A technician plugs and unplugs a disk with this lever, which lies across the front of its tray. Take the pivot axis as datum, lever shut; the front face is 19 mm ahead of it.

- Pin: 3 mm above, 3.4 mm below, in a head 21 mm high inside.
- Bay wall 10.2 right. Shut, the lever bears on the rear face of a 6 mm bar there, 1.5 behind the axis. Open by 45 degrees, it has pushed the tray out 5.5 mm and bears on the bar's front face, 1 behind the axis.
- Open stop: a post face 5.5 left, starting 13.5 behind.
- Closed stop: the front edges of the head's roof and floor, 0.7 behind.
- Hand: 30 N, about 76 left, also with the tray blocked.
- A cover of 24.4 mm radius about the axis.
- A latch, 11.5 x 22 mm, slides 3 mm sideways in the free end, on a 5 mm coil spring.
- A torsion spring, 7.6 mm inside, sits round the axis.

The lever covers much of the face, and cooling air must get through. V-0. Quantity: 200,000 a year.

At 10.2 mm from the axis, the bar sees 30 x 76/10.2 = 224 N when the tray is blocked. I therefore choose glass-filled PBT V0, injection-moulded, with claw, heel and tail in one 3.5 mm plate. A rim 16 mm high stiffens the plate and seats the torsion spring.

The front is a duct with skins of about 2 mm, open to front and rear, so air passes through the lever. A pillar, flared at both ends, hands the load from the skins to the arm.

The bore runs close on the pin only at two lands, each 2.8 mm long, at the ends of the 20.8 mm hub. With 0.15 mm of play the lever tilts by 0.4 degrees at most, and one tapered core pin forms both lands.

A low grip stands 7.6 mm ahead of the face. The latch runs in a pocket behind it, with a peg for its spring and a window for its snap barb. A rib on the back is the closed stop.

The model, in FreeCAD:

```python
"""Lever, shut. The origin is the middle of the tray's front face, with x to the right, y to the back and z up; the pivot axis, the brief's datum, is at x = 44, y = 19."""

import FreeCAD as App
import Part
from FreeCAD import Vector
from math import copysign, cos, radians, sin, sqrt, tan

DRAFT, PLAY = 0.5, 0.2
EDGE_R, CORNER_R = 0.5, 0.8
SLOPE = tan(radians(DRAFT))
WIDTH, HEIGHT, HEAD_DEPTH = 108, 26.1, 51.5
BEZEL_HEIGHT = 26.5
BEZEL_DEPTH = 8.7
SIDE = WIDTH / 2
TOP = HEIGHT / 2
BEZEL_TOP = BEZEL_HEIGHT / 2
ROOM_TOP = 10.4
CUT_BACK = 19.7
PIVOT = (44, 19)
POST_X = 37.5
POST_WALL = 2
STOP_X = POST_X + POST_WALL / 2
OPEN = 45  # degrees to the stop
WALL = 2
SEAM_R, SEAM_GAP = 25, 0.6  # the lever swings round the cover
LEVER_LEFT, LEVER_STEP, LEVER_SHOULDER, LEVER_TIP = -40.4, 9.6, 19.7, 27.2
LEVER_NECK, LEVER_BACK, NECK_R = 7.5, 18.9, 1.5
LEAD_IN = (1.5, 1)  # long and deep; the lever's rear edges ride up over the bay's sill
PILLAR_X, PILLAR_FRONT, FLARE = (7.6, 9.9), 6.5, 1.5  # it hands the load from the lever's skins to the arm
GRIP, GRIP_FALL = [(-38, 0), (-35.8, -7.6), (-26.5, -7.6), (-26, 0)], 2.4
MOUTH_LEFT, MOUTH_TOP = -23.5, 11.2
SCOOP, SCOOP_R = [(-22, 20), (-19, 13.5), (-2, 13.5), (1, 20)], 4
NIB_X, NIB_END = (-34.2, -31.4), 23.5  # a rib on the lever's back is the closed stop
HUB_D, HUB_TOP = 7, 10.4
BORE_PLAY, BORE_LAND = 0.15, 2.8  # a land at each end of the bore runs close on the pin and keeps the open lever level
SKID_AT, SKID_D, SKID_TOP = (20.5, 30.5), 3.2, 10.3  # runs between the head's roof and floor and takes knocks on the open lever
PLATE, RIM_TOP, RIB_TOP, RIB_SPAN = 3.5, 8, 6.2, (15, 9.5)
RIM = [(21, 6.6), (17.9, 13), (17.9, 22.5), (22.5, 22.5), (32, 13.4), (39, 13.4)]
ARM_BACK = [(23, 35), (18, 35), (9, LEVER_BACK - 1), (9, LEVER_NECK), (20, LEVER_NECK)]
CLAW = [(9, 1.5), (13, 1.5), (13, 4), (9.6, 8)]  # from the pivot, lever shut; pulls on a 6 mm bar in the bay's wall
HEEL = [(7, -6), (12.5, -1), (13, 1), (9, 1)]  # from the pivot, lever open; pushes the tray 5.5 mm off that bar
TAIL_X = STOP_X - PIVOT[0]
TAIL = [(-2.5, 16.2), (TAIL_X, 17), (TAIL_X, 9)]  # from the pivot, lever open; stops on the right post
LATCH_FLOOR = MOUTH_LEFT - WALL
LEG = 1.6
GUIDE_Y, GUIDE_TOP, GRIP_ROOM = (1.5, 13), 9.6, (-28.5, -5.7)  # the latch's pocket in the lever
GUIDE_RELIEF = 0.6
HOOK_TIP = -43.3
HOOK_TOP = 4.5
BARB_X = -30.5
SNAP_ARM_Y = LEVER_BACK - WALL - PLAY
COIL_Y = sum(GUIDE_Y) / 2
PEG_D, PEG_LENGTH = 3.6, 3.5
PIN_D = 3
PIN_STEP_D = 3.4


def across(y):
    """Faces the back; its coordinates are z and x."""
    return App.Placement(Vector(0, y, 0), App.Rotation(Vector(1, 1, 1), -120))


def along(x):
    """Faces left; its coordinates are z and y."""
    return App.Placement(Vector(x, 0, 0), App.Rotation(Vector(0, 1, 0), -90))


def rounded(points, radii={}):
    """Pairs of corner and radius; corners without a radius stay sharp."""
    return [(point, radii.get(point, 0)) for point in points]


def patch(u0, u1, v0, v1, r=0):
    """The corners of a rectangle given by its edges."""
    return [((u0, v0), r), ((u1, v0), r), ((u1, v1), r), ((u0, v1), r)]


def bend(before, corner, after):
    """The mitre on the left of a line's corner, and the way the line turns there: 1 is left, -1 is right."""
    a, b = (corner - before).normalize(), (after - corner).normalize()
    run = a + b
    return Vector(-run.y, run.x, 0) * (1 / (1 + a.dot(b))), copysign(1, a.cross(b).z)


def outline(corners, inset=0, offset=0):
    """A polygon of (corner, radius) pairs, counterclockwise, with its sides moved inwards by the inset."""
    points = [Vector(point[0], point[1], 0) for point, _ in corners]
    lift = Vector(0, 0, offset)
    bends = []
    for before, corner, after, (_, r) in zip(points[-1:] + points[:-1], points, points[1:] + points[:1], corners):
        mitre, turn = bend(before, corner, after)
        tip = corner + mitre * inset + lift
        if not r:
            bends.append((tip, None, tip))
            continue
        r -= turn * inset
        reach = r * sqrt(mitre.Length**2 - 1)
        start = tip + (before - corner).normalize() * reach
        middle = tip + mitre * ((1 - 1 / mitre.Length) * turn * r)
        end = tip + (after - corner).normalize() * reach
        bends.append((start, middle, end))
    edges = []
    for (_, _, last), (start, middle, end) in zip(bends[-1:] + bends[:-1], bends):
        edges.append(Part.LineSegment(last, start).toShape())
        if middle is not None:
            edges.append(Part.Arc(start, middle, end).toShape())
    return Part.Wire(edges)


def sheet(points):
    """A flat face with sharp corners."""
    return Part.Face(Part.makePolygon(points + points[:1]))


def band(points, radii, width):
    """The corners of a strip of even width along a line with round bends."""
    line = [Vector(x, y, 0) for x, y in points]
    line = [line[0] * 2 - line[1], *line, line[-1] * 2 - line[-2]]
    left, right = [], []
    for before, corner, after, r in zip(line, line[1:], line[2:], [0, *radii, 0]):
        mitre, turn = bend(before, corner, after)
        left.append((corner + mitre * (width / 2), r - turn * width / 2 if r else 0))
        right.append((corner - mitre * (width / 2), r + turn * width / 2 if r else 0))
    return right + left[::-1]


def drafted(corners, height, angle=DRAFT, plane=App.Placement()):
    """A prism that narrows by the draft angle, or widens if that is negative."""
    foot = outline(corners)
    head = outline(corners, height * tan(radians(angle)), height)
    prism = Part.makeLoft([foot, head], True, True)
    prism.Placement = plane
    return prism


def stud(at, r, height, angle=2 * DRAFT):
    """A round prism with draft."""
    return Part.makeCone(r, r - height * tan(radians(angle)), height, Vector(*at, 0))


def from_pivot(points, opened=0):
    """Points of the cam, given with the lever opened so far, as they lie when it is shut."""
    c, s = cos(radians(opened)), sin(radians(opened))
    return [(PIVOT[0] + x * c + y * s, PIVOT[1] - x * s + y * c) for x, y in points]


def lever_hollows():
    """The air duct, the latch's pocket and the window for its barb."""
    duct = drafted(patch(-MOUTH_TOP, MOUTH_TOP, MOUTH_LEFT, LEVER_TIP, CORNER_R), 1 + LEVER_BACK + 1, plane=across(-1))
    front = LEVER_NECK + NECK_R
    duct = duct.cut(Part.makeBox(SIDE - LEVER_STEP, HEAD_DEPTH - front, BEZEL_HEIGHT, Vector(LEVER_STEP, front, -BEZEL_TOP)))
    duct = duct.cut(Part.makeCylinder(SEAM_R + WALL, BEZEL_HEIGHT, Vector(*PIVOT, -BEZEL_TOP)))
    # the pillar flares into the skins
    flank = [(FLARE, -BEZEL_TOP), (FLARE, -MOUTH_TOP), (0, FLARE - MOUTH_TOP), (0, MOUTH_TOP - FLARE), (FLARE, MOUTH_TOP), (FLARE, BEZEL_TOP)]
    pillar = [(z, PILLAR_X[0] - u) for u, z in flank] + [(z, PILLAR_X[1] + u) for u, z in flank[::-1]]
    duct = duct.cut(drafted(rounded(pillar), LEVER_BACK + 1 - PILLAR_FRONT, -DRAFT, across(PILLAR_FRONT)))
    duct = duct.cut(Part.makeBox(SIDE - LEVER_STEP, HEAD_DEPTH - LEVER_NECK, PLATE, Vector(LEVER_STEP, LEVER_NECK, -PLATE / 2)))

    flank = [
        (GUIDE_TOP, GUIDE_Y[0] - GUIDE_RELIEF),
        (GUIDE_TOP, GUIDE_Y[0]),
        (MOUTH_TOP, GUIDE_Y[0]),
        (MOUTH_TOP, GUIDE_Y[1]),
        (GUIDE_TOP, GUIDE_Y[1]),
        (GUIDE_TOP, GUIDE_Y[1] + LEG),
        (MOUTH_TOP, GUIDE_Y[1] + LEG),
        (MOUTH_TOP, LEVER_BACK - WALL),
    ]
    section = flank + [(-z, y) for z, y in flank[::-1]]
    pocket = drafted(rounded(section), LATCH_FLOOR - HOOK_TIP, -DRAFT, along(LATCH_FLOOR))
    room = patch(-GUIDE_TOP, GUIDE_TOP, GRIP_ROOM[1], GUIDE_Y[0])
    pocket = pocket.fuse(drafted(room, GRIP_ROOM[0] - HOOK_TIP, -DRAFT, along(GRIP_ROOM[0])))
    peg = Part.makeCone(PEG_D / 2, PEG_D / 2 - 0.3, PEG_LENGTH, Vector(LATCH_FLOOR, COIL_Y, 0), Vector(-1, 0, 0))
    pocket = pocket.cut(peg)

    window_top = HOOK_TOP + 0.3
    window = Part.makeBox(LATCH_FLOOR - BARB_X, WALL + 1, 2 * window_top, Vector(BARB_X, SNAP_ARM_Y, -window_top))
    return duct, pocket, window


def lever_bore():
    """It tapers between its two lands, so that one core pin forms both."""
    low, high = ((d + BORE_PLAY) / 2 for d in (PIN_STEP_D, PIN_D))
    land = HUB_TOP - BORE_LAND
    section = [(0, -HUB_TOP), (low, -HUB_TOP), (low, -land), (high, land), (high, HUB_TOP), (0, HUB_TOP)]
    face = sheet([Vector(PIVOT[0] + r, PIVOT[1], z) for r, z in section])
    return face.revolve(Vector(*PIVOT, 0), Vector(0, 0, 1), 360)


back = [(LEVER_STEP, LEVER_NECK), (LEVER_STEP, LEVER_BACK), (LEVER_LEFT, LEVER_BACK)]
corners = {GRIP[0]: 1.5, GRIP[1]: EDGE_R, GRIP[2]: EDGE_R, GRIP[3]: 2.4, back[0]: NECK_R, back[1]: 1.5, back[2]: 6}
section = [(LEVER_LEFT, 0), *GRIP, (LEVER_TIP, 0), (LEVER_TIP, BEZEL_DEPTH - SEAM_GAP), (LEVER_SHOULDER, BEZEL_DEPTH - SEAM_GAP), (LEVER_SHOULDER, LEVER_NECK), *back]
lever = drafted(rounded(section, corners), BEZEL_TOP)
lever = lever.fuse(drafted(patch(*NIB_X, LEVER_BACK - 1, CUT_BACK + ROOM_TOP * SLOPE), BEZEL_TOP))
lever = lever.cut(stud(PIVOT, SEAM_R, BEZEL_TOP, -DRAFT))
scoop = rounded(SCOOP, {SCOOP[1]: SCOOP_R, SCOOP[2]: SCOOP_R})
lever = lever.cut(Part.Face(outline(scoop, offset=BEZEL_TOP)).extrude(Vector(0, 0, -2 * WALL)))

# this lug enters the head and keeps the shut lever level
lever = lever.fuse(drafted(patch(NIB_X[0] + PLAY, NIB_X[1] - PLAY, LEVER_BACK, NIB_END), HUB_TOP))

# the grip's slope, the step down to the head's top, the lead-ins of rear edge and lug
run, fall = LEAD_IN
step = BEZEL_DEPTH - SEAM_GAP
for points in (
    [(-0.4, BEZEL_TOP), (GRIP[1][1], BEZEL_TOP - GRIP_FALL), (GRIP[1][1], BEZEL_TOP)],
    [(step, TOP), (NIB_END, TOP), (NIB_END, BEZEL_TOP), (step, BEZEL_TOP)],
    [(LEVER_BACK - run, TOP), (LEVER_BACK + run, TOP), (LEVER_BACK + run, TOP - 2 * fall)],
    [(NIB_END - 3, HUB_TOP), (NIB_END, HUB_TOP), (NIB_END, HUB_TOP - 1.6)],
):
    lever = lever.cut(sheet([Vector(-SIDE, y, z) for y, z in points]).extrude(Vector(WIDTH, 0, 0)))

# arm and cam
cam = from_pivot(HEEL, OPEN) + from_pivot(CLAW) + from_pivot(TAIL, OPEN)
arm = sheet([Vector(x, y, 0) for x, y in RIM[1:-1] + cam + ARM_BACK])
lever = lever.fuse(arm.extrude(Vector(0, 0, PLATE / 2)))

# the rim stiffens the arm and seats the opening spring
lever = lever.fuse(drafted(band(RIM, [SEAM_R + WALL / 2, 2, 2, 2], WALL), RIM_TOP, 2 * DRAFT))

# ribs tie the hub to the rim and carry the spring's coil
for span, angle in zip(RIB_SPAN, [45, -45]):
    rib = patch(-span / 2, span / 2, -LEG / 2, LEG / 2)
    plane = App.Placement(Vector(*PIVOT, 0), App.Rotation(Vector(0, 0, 1), angle))
    lever = lever.fuse(drafted(rib, RIB_TOP, 2 * DRAFT, plane))

lever = lever.fuse(stud(SKID_AT, SKID_D / 2, SKID_TOP))
lever = lever.fuse(stud(PIVOT, HUB_D / 2, HUB_TOP))
lever = lever.fuse(lever.mirror(Vector(0, 0, 0), Vector(0, 0, 1)))
for hollow in (lever_bore(), *lever_hollows()):
    lever = lever.cut(hollow)

result = lever.removeSplitter()
Part.show(result)
```
